Under the orbiting tray of a tube mixer, one bearing transmits the motion. This part joins the two. Depths are in mm below the tray's underside.
- Bearing: 3004, 42 outside, 16 high, top at 4. The load travels round its outer ring.
- Its pin ends at 1.2 and carries a circlip that needs 28 across.
- The tray is 2.5 mm sheet with four 5.5 holes on a 57 circle, at 45°.
- A rubber rim on the deck below, 52 outside, starts at 22. The part orbits 1.8 off the rim's centre and must always overhang it, so that drips fall outside.
- Loads: 555 N turning at 2,500 rpm, 24 N m of tilt at the tray and 145 N down.
- The bearing may run 40 K above room temperature.
- Volume: 1,200 a year.

Everything here moves with the tray, so low mass counts: 6061-T6, turned from 70 mm bar to 20.5 mm high. That ends 1.5 mm above the rubber rim and overhangs it by at least 7 mm all round the orbit.

The 145 N from above rests on the bearing through a 4 mm lip, whose 36 mm eye clears the circlip. The outer ring is pressed into a 41.98 mm bore. Aluminium grows more than steel: 42 mm x 11.5 millionths x 40 K is 0.019 mm, nearly the whole 0.02 mm of grip. The ring is therefore also bonded in.

The tray is held by four M5 screws in blind threads 10 mm deep. Tilt across one diagonal pulls a screw with 24 N m / 0.057 m, about 420 N, which M5 in aluminium takes. At 70 mm outside, 4 mm of wall remains beyond the threads and 5 mm towards the bore.

The model, in build123d:

```python
"""Bearing holder, standing on its lower end at z = 0; the tray's underside is at z = HOLDER_H."""

from math import cos, radians, sin, tan
from build123d import *

BEARING_D = 42
SEAT_D = BEARING_D - 0.02
HOLDER_D, HOLDER_H, HOLDER_LIP, HOLDER_EYE = 70, 20.5, 4, 36
HOLDER_SCREWS = [(28.5 * cos(radians(a)), 28.5 * sin(radians(a))) for a in range(45, 360, 90)]
TAP_DRILL = {3: 2.5, 4: 3.3, 5: 4.2, 6: 5, 8: 6.8}
BLIND = {4: (10, 13), 5: (10, 13), 6: (12, 15), 8: (22, 26)}  # depth of thread and of drill


def turned(outline):
    """A round body from its (r, z) outline."""
    with BuildPart() as body:
        with BuildSketch(Plane.XZ):
            Polygon(*outline, align=None)
        revolve(axis=Axis.Z)
    return body.part


def tapped(d):
    """A blind tapped hole going down from z = 0, with its drill's point."""
    thread, drill = BLIND[d]
    core = TAP_DRILL[d] / 2
    return turned([(0, 0), (d / 2, 0), (d / 2, -thread), (core, -thread), (core, -drill), (0, -drill - core * tan(radians(20)))])


outer, bore, seat = HOLDER_D / 2, SEAT_D / 2, HOLDER_H - HOLDER_LIP
with BuildPart() as holder:
    add(turned([(bore + 0.5, 0), (outer - 0.5, 0), (outer, 0.5), (outer, HOLDER_H), (HOLDER_EYE / 2, HOLDER_H),
                (HOLDER_EYE / 2, seat), (bore, seat), (bore, 0.5)]))
    with Locations(*[(x, y, HOLDER_H) for x, y in HOLDER_SCREWS]):
        add(tapped(5), mode=Mode.SUBTRACT)

result = holder.part
```
